- Layers like this build the core under the magnets of a six-pole motor; the core is 60 mm long.
- Shaft: steel, 16.05 mm across, with a steel key 5 mm wide whose top is 10 mm from the axis. The sheets are slid on by hand and bonded.
- Magnets: arcs of 50° with an inner radius of 12.5 mm, glued on. The key lies under a pole, within 7° of its middle.
- Each magnet pole sends 0.3 mWb to either side through the core. This flux doesn't change as the rotor turns.
- Torque: 4 N m at most, at up to 6000 rpm.
- 120,000 sheets a year.

Steady flux causes next to no eddy currents, so the core needs neither electrical steel nor thin sheets. Plain DC01 at 1 mm halves the count that 0.5 mm sheets would need. A progressive die makes pilots, bore with keyway and outline.

The outside is 25 mm, to suit the magnets. The bore of 16.15 mm slides over the shaft with 0.1 mm of play, which the bonding compound fills. That leaves a ring 4.4 mm wide, where 0.3 mWb over 4.4 x 60 mm gives 1.1 T.

The keyway is 5.02 mm wide and ends 10.3 mm from the axis, 0.3 mm above the key. At its corners only 1.9 mm of sheet remains. They lie up to 21° from the middle of the pole, where 0.25 mWb already runs round the core, and 1.9 x 60 mm alone would saturate at 2.2 T. But the steel key fills the notch and adds 2 mm to that section, which brings it down to 1.1 T, so the notch costs little.

CAD program (CadQuery, mm):

```python
"""Rotor sheet."""

import cadquery as cq

CORE_D = 25
CORE_BORE = 16.15
CORE_SHEET = 1  # the core's flux is steady, so thick sheets serve
REAR_RING_BORE = 16
SLIP = 0.02
width, floor = 5, REAR_RING_BORE / 2 - 3  # DIN 6885 A: width, height of the keyway's floor
KEY_TOP_ROOM = 0.3

keyway = (
    cq.Workplane("XY")
    .box(width + SLIP, floor + width + KEY_TOP_ROOM, CORE_SHEET, centered=(True, False, False))
)

sheet = (
    cq.Workplane("XY")
    .circle(CORE_D / 2)
    .circle(CORE_BORE / 2)
    .extrude(CORE_SHEET)
    .cut(keyway)
)

result = sheet
```
